We need a carrier for the avionics of a small unmanned aircraft, one per aircraft, 100 a year. It must lift out as a unit with everything on it.

Datum: the centreline, and the rear face of the frame ahead. Two wooden rails run aft, 14 mm wide, centred 95 mm to each side. They take 2.2 mm tapping screws at 48 and 155 mm aft. The next frame stands at 217 mm.

On top go a power board of 104 × 100 mm (M3 screws 47 mm to each side, at 61 and 151 mm aft) and three taped-on boxes: 46 × 82, 26 × 46 and 22 × 30 mm. Together they weigh about 0.25 kg and see 3 g.

The way out is an opening 31 mm above the rails, 210 mm wide, from 34 to 207 mm aft. The wing lies over it and comes off first. It is dry in there.

The opening sets the size. At 204 × 160 mm the tray passes it with 3 mm to spare on each side. Its front edge lies 3 mm behind the frame, ahead of the opening, so it is lifted slightly, slid aft and then raised.

The load is only 7 N at 3 g. Birch plywood 3 mm thick, resting on both rails, bends by less than 1 mm under that, and the laser cuts outline, slots and holes in one go.

The 204 mm width reaches the rails' outer edges, so the screws have wood all round. Their holes are 2.4 mm; the board's are 3.4 mm. All four tray screws lie under the opening, within a screwdriver's reach. Twenty-two slots of 5 × 28 mm take out about 9% of the area. Black paint covers what shows.

CAD program (build123d, mm):

```python
"""Tray. y runs aft from the aircraft's nose, and the rear face of the frame ahead is at y = 901; z runs up from the keel, and the rails' top is at z = 189."""

from build123d import *

PLY = 3
HEAVY_PLY = 9
RAIL_Z = 180
RAIL_X = 95
TRAY_Y, TRAY_W, TRAY_L, TRAY_Z = 984, 204, 160, RAIL_Z + HEAVY_PLY
BOARD_Y = 1007
BOARD_HOLES = (94, 90)


def holes(d, *places):
    """Cuts round holes from the sketch in hand."""
    with Locations(*places):
        Circle(d / 2, mode=Mode.SUBTRACT)


def pair(x, y):
    return [(x, y), (-x, y)]


TRAY_SCREWS = [p for y in (-35, TRAY_L / 2 - 8) for p in pair(RAIL_X, TRAY_Y + y)]  # all four under the opening
BOARD_SCREWS = [p for y in (-1, 1) for p in pair(BOARD_HOLES[0] / 2, BOARD_Y + y * BOARD_HOLES[1] / 2)]

with BuildPart() as tray:
    with BuildSketch(Plane.XY.offset(TRAY_Z)):
        with Locations((0, TRAY_Y)):
            RectangleRounded(TRAY_W, TRAY_L, 3)
            with GridLocations(25, 50, 6, 3):
                Rectangle(5, 28, mode=Mode.SUBTRACT)
            with GridLocations(164, 50, 2, 2):
                Rectangle(5, 28, mode=Mode.SUBTRACT)
        holes(2.4, *TRAY_SCREWS)
        holes(3.4, *BOARD_SCREWS)
    extrude(amount=PLY)

result = tray.part
```
